The lower part of a robot's head encloses a depth camera and joins the mast's trim. Origin: base axis at floor level; x toward the mast, y forward.

A metal arm inside carries the head. Its underside is at 1,470 mm; it is 6 mm thick and reaches out to x = -4, between y = -38 and 13. Screws (M3) pass up through it at x = 6 and 90, y = 0, into a lid that sits on your part at 1,505 mm. The lid takes people's weight straight to the arm.

The camera is 90 mm long (x = 3 to 93) and 25 mm square. It is tilted, so that only its corners reach y = 5 and 40, and 1,468 and 1,503 mm; it clears the arm by 1 mm. It looks forward and 50 degrees down, and needs a flat window square to its view. Above that flat the same sheet bends upright and fills the front side up to the lid. A second dark window fills the rear side. Both are 2 mm sheet and must lie flush.

At x = 113 you meet the mast: trim at y = ±83, upright to 1,495 mm, then sloping in to ±30 at 1,523 mm. Stay above 1,463 mm, within y = ±45 ahead of the trim, and no further out than x = -30. It is at face height, so no sharp edges. 150 a year.

Two window rebates, a slanting frame and a wide collar on a small box would need slides in any mould. Printed from PA12 powder, they cost nothing extra, and 150 a year suits that. It is filled and painted to match its neighbours.

The box runs from x = -26 to the mast, 90 mm wide with 4 mm walls. It is open at the top and toward the mast, so it slides on over arm and camera. A 22 mm radius under the tip and 5 mm chamfers soften it for faces. At x = 0, where the slant begins, the skin stands up to 12 mm proud of the window, so the edge of that step is rounded by 2 mm. The collar's front edge has a 2.25 mm chamfer, which runs on over the top as far as the lid. If it ended where the slope eases, the edge would be square from the lid's top, at y = ±22, out to y = ±38.

The front's lower edge is cut back over a 30 mm slant, square to the camera's view. Both windows lie in 2 mm deep rebates, on ledges 3 mm wide.

Two bosses, 11 mm across, reach from the housing's underside 7 mm up to the arm. The screw heads sit in recesses 4 mm deep from below. The housing hangs there and is not meant to carry the lid's load.

A thin collar, about 6 mm deep, carries the mast's trim on over its sloping top.

The model, in build123d:

```python
"""Head housing."""

import math
from bisect import bisect
from build123d import *

BASE_R = 210
GLUE = 0.1  # bond line
CONE_Z = 316
DECK_Z, SEAM_Z, SHOULDER_Z, TOP_Z = 434, 960, 1495, 1523
BAND_DRAFT = 1.1  # the robot's base narrows by this toward its top
DECK_X, DECK_HALF, DECK_CORNER = -79, 121, 42
FACE_X, SWEEP_R = 113, 74  # the flat face of the mast, and the curve in which the deck sweeps up into it
MAST_BACK, MAST_FULL, MAST_POWER = 191, 90, 2.8
CROWN_HALF = 30
CROWN = [(SHOULDER_Z, 0), (SHOULDER_Z + 5, 0.06), (TOP_Z - 2, 0.84), (TOP_Z, 1)]  # height, part of the way in to the flat on top of the mast
SPLIT_X = FACE_X - SWEEP_R
CONE_R = BASE_R - BAND_DRAFT
ROWS = [
    (CONE_Z, -CONE_R, CONE_R, CONE_R, CONE_R, 2),
    (375, -144, 122, 163, 208, 2.25),
    (DECK_Z, DECK_X, DECK_CORNER, DECK_HALF, 205, 2.6),
    (470, -52, DECK_CORNER, 109, 203, 2.7),
    (510, -46, DECK_CORNER, 102, 201, MAST_POWER),
    (600, -46, DECK_CORNER, 94, 198, MAST_POWER),
    (760, -46, DECK_CORNER, MAST_FULL, 193, MAST_POWER),
    (900, -46, DECK_CORNER, MAST_FULL, MAST_BACK, MAST_POWER),
    (SEAM_Z, -46, DECK_CORNER, MAST_FULL, MAST_BACK, MAST_POWER),
]
BEZEL_H = 6  # depth of the bezel, which is the mast's trim
BEZEL_ROUND = 4.5
BEZEL_JOINT_Z = 760  # from here up the bezel runs straight
PANEL_T = 2
HEAD_TIP, HEAD_HALF, HEAD_Z, HEAD_SPLIT_Z = -26, 45, 1463, 1505
HEAD_CHIN_R, HEAD_CHAMFER = 22, 5
HEAD_TOP_HALF = 22  # of the lid's flat top, from which its roof slopes down to the housing's sides
WINDOW_X, WINDOW_Z, WINDOW_R = -20, 1473, 16
CLEAR = {3: 3.4, 4: 4.5, 5: 5.5, 6: 6.6, 8: 9}  # ISO 273 clearance holes
SHEET_T, SHEET_R = 2, 2  # brackets and their inside bend radius
ARM_T = 6
ARM_Z = 1476
HEAD_WALL, HEAD_SCREWS_X, HEAD_BOSS_D = 4, (6, 90), 9
DEPTH_TILT = 50
FACET_X, FACET_L, FACET_FRAME, WINDOW_LEDGE = 0, 30, 3.5, 3  # the camera's window slants under the head's front side
STEP_ROUND, STEP_L = 2, 3  # the skin's edge where it stands proud beside that window, and the length of skin shaped with it
HEAD_BACK = FACE_X - BEZEL_H
SWEEP_L = SWEEP_R * math.pi / 2
MIN_Z = (Align.CENTER, Align.CENTER, Align.MIN)


def block(xs, ys, zs, mode=Mode.ADD):
    """A box between two x, two y and two z, in the part being built."""
    with Locations((min(xs), min(ys), min(zs))):
        Box(abs(xs[1] - xs[0]), abs(ys[1] - ys[0]), abs(zs[1] - zs[0]), align=Align.MIN, mode=mode)


def row_at(z):
    """The section's sizes at any height, on curves through ROWS that never overshoot."""
    rates = [[(v - u) / (b[0] - a[0]) for u, v in zip(a, b)] for a, b in zip(ROWS, ROWS[1:])]
    slopes = [rates[0], *([2 * p * q / (p + q) if p * q > 0 else 0 for p, q in zip(a, b)] for a, b in zip(rates, rates[1:])), rates[-1]]
    k = min(max(bisect([row[0] for row in ROWS], z) - 1, 0), len(ROWS) - 2)
    h = ROWS[k + 1][0] - ROWS[k][0]
    t = (z - ROWS[k][0]) / h
    return [(1 + 2 * t) * (1 - t) ** 2 * a + t * (1 - t) ** 2 * h * p + t * t * (3 - 2 * t) * b + t * t * (t - 1) * h * q for a, b, p, q in zip(ROWS[k], ROWS[k + 1], slopes[k], slopes[k + 1])]


def half_width(x, z):
    _, _, _, half, back, power = row_at(min(max(z, CONE_Z), SEAM_Z))
    return half * (1 - (max(x, 0) / back) ** power) ** (1 / power)


def bezel_place(s):
    """The bezel's outer edge, s along the shells' edge from the start of the sweep: z is square to the panel, x runs toward the top."""
    a = min(max(s, 0), SWEEP_L) / SWEEP_R
    x, z = SPLIT_X + SWEEP_R * math.sin(a) + min(s, 0), DECK_Z + SWEEP_R * (1 - math.cos(a)) + max(s - SWEEP_L, 0)
    y = DECK_HALF if s <= 0 else half_width(x, z) + DECK_HALF - half_width(SPLIT_X, DECK_Z)
    return Location((x, y, z), (0, -math.degrees(a), 0))


def run_at(z):
    return SWEEP_L + z - DECK_Z - SWEEP_R


RAIL_Y = bezel_place(run_at(BEZEL_JOINT_Z)).position.Y


def bent(points, t=SHEET_T, r=SHEET_R):
    """The section of a bent sheet whose middle runs through the points; r is the inside radius."""
    points = [Vector(p) for p in points]
    normals = [(b - a).normalized().cross(Vector(0, 0, 1)) for a, b in zip(points, points[1:])]
    mitres = [m * (t / 2) for m in (normals[0], *((a + b) / (1 + a.dot(b)) for a, b in zip(normals, normals[1:])), normals[-1])]
    with BuildSketch() as section:
        Polygon(*(p + m for p, m in zip(points, mitres)), *[p - m for p, m in zip(points, mitres)][::-1], align=None)
        for p, m, a, b in zip(points[1:], mitres[1:], normals, normals[1:]):
            outward = m if a.cross(b).Z > 0 else -m
            fillet(section.vertices().sort_by_distance(p + outward)[0], r + t)
            fillet(section.vertices().sort_by_distance(p - outward)[0], r)
    return section.face()


def window_outline(inset):
    with BuildSketch() as outline:
        with Locations((WINDOW_X + inset, WINDOW_Z + inset)):
            Rectangle(HEAD_BACK - WINDOW_X - 2 * inset, HEAD_SPLIT_Z - WINDOW_Z - 2 * inset, align=Align.MIN)
        fillet(outline.vertices().sort_by_distance((WINDOW_X, WINDOW_Z, 0))[0], WINDOW_R - inset)
    return outline.face()


FACET_WAY = Vector(math.sin(math.radians(DEPTH_TILT)), math.cos(math.radians(DEPTH_TILT)))  # in y and z, up the slanting window
FACET_IN = Vector(-FACET_WAY.Y, FACET_WAY.X)
FACET_LOW = Vector(HEAD_HALF - FACET_L * FACET_WAY.X, HEAD_Z)


def facet_line(depth, short=0):
    """The head's front side in y and z, so far under its skin: up the slant, then upright. Both ends stop short by so much."""
    knee = FACET_LOW + FACET_WAY * FACET_L + (FACET_IN - Vector(1, 0)) * (depth / (1 - FACET_IN.X))
    return [FACET_LOW + FACET_IN * depth + FACET_WAY * short, knee, Vector(HEAD_HALF - depth, HEAD_SPLIT_Z - short)]


gable = [(RAIL_Y, HEAD_Z), *((RAIL_Y + part * (CROWN_HALF - RAIL_Y), z) for z, part in CROWN)]
with BuildPart() as housing:
    with BuildSketch(Plane.XZ) as side:
        with Locations((HEAD_TIP, HEAD_Z)):
            Rectangle(HEAD_BACK - HEAD_TIP, HEAD_SPLIT_Z - HEAD_Z, align=Align.MIN)
        fillet(side.vertices().sort_by_distance((HEAD_TIP, HEAD_Z, 0))[0], HEAD_CHIN_R)
    extrude(amount=HEAD_HALF, both=True)
    chamfer([e for e in housing.edges() if abs(e.center().Y) > HEAD_HALF - 1 and e.center().X < HEAD_BACK - 1 and e.center().Z < HEAD_SPLIT_Z - 1], HEAD_CHAMFER)
    with BuildPart() as collar:  # carries the bezel on over the top of the mast
        with BuildSketch(Plane.YZ.offset(HEAD_BACK)):
            Polygon(*gable, *((-y, z) for y, z in gable[::-1]), align=None)
        extrude(amount=BEZEL_H - GLUE)
        chamfer([e for e in collar.edges().group_by(Axis.X)[0] if e.center().Z > HEAD_Z + 1], BEZEL_ROUND / 2)
        with BuildSketch(Plane.YZ.offset(HEAD_BACK)):  # it stays square behind the lid
            Polygon((HEAD_HALF, HEAD_SPLIT_Z), (HEAD_TOP_HALF, TOP_Z), (-HEAD_TOP_HALF, TOP_Z), (-HEAD_HALF, HEAD_SPLIT_Z), align=None)
        extrude(amount=BEZEL_ROUND / 2)
    with BuildSketch(Plane.XZ) as room:
        with Locations((HEAD_TIP + HEAD_WALL, HEAD_Z + HEAD_WALL)):
            Rectangle(HEAD_BACK - HEAD_TIP - HEAD_WALL, HEAD_SPLIT_Z - HEAD_Z, align=Align.MIN)
        fillet(room.vertices().sort_by_distance((HEAD_TIP, HEAD_Z, 0))[0], HEAD_CHIN_R - HEAD_WALL)
    extrude(amount=HEAD_HALF - HEAD_WALL, both=True, mode=Mode.SUBTRACT)
    block((HEAD_BACK, FACE_X), (HEAD_WALL - HEAD_HALF, HEAD_HALF - HEAD_WALL), (HEAD_Z + HEAD_WALL, HEAD_SPLIT_Z), Mode.SUBTRACT)
    extrude(Plane.XZ * window_outline(WINDOW_LEDGE), HEAD_HALF, dir=(0, -1, 0), mode=Mode.SUBTRACT)
    extrude(Pos(0, -HEAD_HALF) * (Plane.XZ * window_outline(0)), PANEL_T, both=True, mode=Mode.SUBTRACT)  # rebate for the window
    low, knee, _ = facet_line(FACET_FRAME)
    with BuildSketch(Plane.YZ.offset(FACET_X - HEAD_WALL)):  # frame of the slanting window
        Polygon(low, (low.X, HEAD_Z + HEAD_WALL / 2), (knee.X, HEAD_Z + HEAD_WALL / 2), knee, align=None)
    extrude(amount=FACE_X - GLUE - FACET_X + HEAD_WALL)
    with BuildSketch(Plane.YZ.offset(FACET_X)):  # its rebate
        Polygon(FACET_LOW, (HEAD_HALF, HEAD_Z), facet_line(0)[1], align=None)
        add(bent(facet_line(0), 2 * PANEL_T, PANEL_T))
    extrude(amount=HEAD_BACK - FACET_X, mode=Mode.SUBTRACT)
    with BuildSketch(Plane.YZ.offset(FACET_X)):  # the end of the skin that stands proud beside it makes way
        Polygon(FACET_LOW, (HEAD_HALF, HEAD_Z), facet_line(0)[1], align=None)
    extrude(amount=-STEP_L, mode=Mode.SUBTRACT)
    with BuildPart() as step:  # for the same with a round edge, which runs out flush with the window
        with BuildSketch(Plane.YZ.offset(FACET_X)):
            Polygon((0, HEAD_Z), (HEAD_HALF - HEAD_CHAMFER, HEAD_Z), (HEAD_HALF, HEAD_Z + HEAD_CHAMFER), (HEAD_HALF, HEAD_SPLIT_Z), (0, HEAD_SPLIT_Z), align=None)
        extrude(amount=-STEP_L)
        fillet(step.edges().group_by(Axis.X)[-1], STEP_ROUND)
        split(bisect_by=Plane((FACET_X, FACET_LOW.X, FACET_LOW.Y), (1, 0, 0), (0, -FACET_IN.X, -FACET_IN.Y)))
    opening = bent(facet_line(HEAD_WALL, WINDOW_LEDGE), 2 * HEAD_WALL, PANEL_T)
    extrude(Plane.YZ.offset(FACET_X + WINDOW_LEDGE) * opening, HEAD_BACK - FACET_X - 2 * WINDOW_LEDGE, dir=(1, 0, 0), mode=Mode.SUBTRACT)
    with Locations(*((x, 0, HEAD_Z) for x in HEAD_SCREWS_X)):
        Cylinder(HEAD_BOSS_D / 2 + 1, ARM_Z - ARM_T - HEAD_Z, align=MIN_Z)
        Cylinder(3.2, HEAD_WALL, align=MIN_Z, mode=Mode.SUBTRACT)
        Cylinder(CLEAR[3] / 2, ARM_Z - HEAD_Z, align=MIN_Z, mode=Mode.SUBTRACT)

result = housing.part
```
